A hinged hood covers the batteries and electronics of a spraying drone. Datum: the centre of its rim, z up, y to the rear. The rim presses on a sponge seal about 4 mm wide, whose outer edge is at radius 169.5, but runs straight at y ±166.2 at the front and the rear. The batteries fill 153 mm in x and 195 in y, up to z 113. A hinge plate at the front and a lock tab at the rear lie on planes that are 166.3 mm from the centre at the rim and lean inward by 3 degrees. Each has two M3 screws at x ±8, 18 mm up the plane. A stay cord's mount, 20 mm square, is bonded inside near x 145, z 94. The hood is opened at every battery change, stands in sun and spray, and should be light. We make 400 a year.

For 400 large, thin shells a year, vacuum forming needs only one simple tool. ASA stands sun, and the wall is 1.5 mm thick to stay light. It is trimmed at the rim, drilled and painted.

The wall is round, about 167 mm in radius at the rim, so that its edge lands on the seal. It leans in by 3 to 3.8 degrees to release from the tool, then turns through a 56 mm shoulder into a shallow crown 171 mm up. The batteries' corners, 124 mm from the centre, stay well clear.

A band in two steps runs from front to back over the crown; the steps stiffen the thin sheet. At its ends the wall is flattened for the hinge plate and the lock tab, with two 3.4 mm holes in each flat. Each flank has a slanted flat, and the one at x 145 gives the cord's mount a plane seat.

The part in CadQuery (millimetres):

```python
"""Dome."""

from math import acos, cos, radians, sin, tan
import cadquery as cq

M3_CLEAR = 3.4
DOME_R = 167.5
DOME_FLAT = 166.3
DOME_WALL = 1.5
DOME_SHOULDER, DOME_CROWN, DOME_STEP_R = 56, 800, 3.5
DOME_LAYERS = [(165.5, 3.8, None), (168, 3.4, 76), (171, 3, 57)]  # height, draft and half width of body, step and band
DOME_FACET_X, DOME_FACET_Z, DOME_FACET_SLOPE = 145, 94, 52
DOME_SCREW_X, DOME_SCREW_Z = 8, 18


def slope(angle):
    return tan(radians(angle))


def turn(way):
    return cq.Location((0, 0, 0), (0, 0, 1), way)


def block_above(location):
    """A block that covers everything on the +z side of this location."""
    return cq.Workplane(cq.Plane(location)).rect(800, 800).extrude(250)


def dome_layer(height, draft, inset):
    """Wall, shoulder and crown as a body of revolution that starts below the rim."""
    rim = DOME_R - inset - (draft - DOME_LAYERS[-1][1]) / 2
    crown, shoulder = DOME_CROWN - inset, DOME_SHOULDER - inset
    crown_z = height - DOME_CROWN  # centre of the crown
    lean = radians(draft)
    reach = crown - shoulder  # from the centre of the crown to that of the shoulder
    angle = lean + acos((rim * cos(lean) - shoulder - crown_z * sin(lean)) / reach)  # where shoulder and crown meet
    wall_top = (reach * cos(angle) + shoulder * cos(lean), crown_z + reach * sin(angle) + shoulder * sin(lean))
    return (
        cq.Workplane("XZ")
        .moveTo(0, -12)
        .lineTo(rim + 12 * slope(draft), -12)
        .lineTo(*wall_top)
        .tangentArcPoint((crown * cos(angle), crown_z + crown * sin(angle)), relative=False)
        .tangentArcPoint((0, height - inset), relative=False)
        .close()
        .revolve(360, (0, 0, 0), (0, 1, 0))
    )


def dome_body(inset=0):
    """A round hood with a slanted flat on each side, and a stepped band from front to back."""
    layers = [(dome_layer(height, draft, inset), half) for height, draft, half in DOME_LAYERS]
    body = layers[0][0]
    facet = cq.Location((DOME_FACET_X, 0, DOME_FACET_Z), (0, 1, 0), DOME_FACET_SLOPE)
    for way in (0, 180):
        body = body.cut(block_above(turn(way) * facet * cq.Location((0, 0, -inset))))
    body = body.faces("%PLANE and (not <Z)").edges().fillet(14 - inset)
    for layer, half in layers[1:]:
        band = (
            cq.Workplane("XZ")
            .polyline([(-half - 8 + inset, -20), (half + 8 - inset, -20), (half - 2 - inset, 200), (2 + inset - half, 200)])
            .close()
            .extrude(200, both=True)
            .intersect(layer)
            .faces("%PLANE and (not <Z)")
            .edges("not <Z")
            .fillet(DOME_STEP_R - inset)
        )
        body = body.union(band)
    for way in (0, 180):  # lands for the hinge and the lock tab
        body = body.cut(block_above(turn(way) * DOME_LAND * cq.Location((0, 0, -inset))))
    return body


DOME_LAND = cq.Location((0, -DOME_FLAT, 0), (1, 0, 0), 90 - DOME_LAYERS[-1][1])  # z points out of the front land, y up it

outside, inside = dome_body(), dome_body(DOME_WALL)
result = outside.cut(inside).intersect(block_above(cq.Location((0, 0, 0))))
for way in (0, 180):
    screws = (
        cq.Workplane(cq.Plane(turn(way) * DOME_LAND))
        .pushPoints([(-DOME_SCREW_X, DOME_SCREW_Z), (DOME_SCREW_X, DOME_SCREW_Z)])
        .circle(M3_CLEAR / 2)
        .extrude(4, both=True)
    )
    result = result.cut(screws)
```
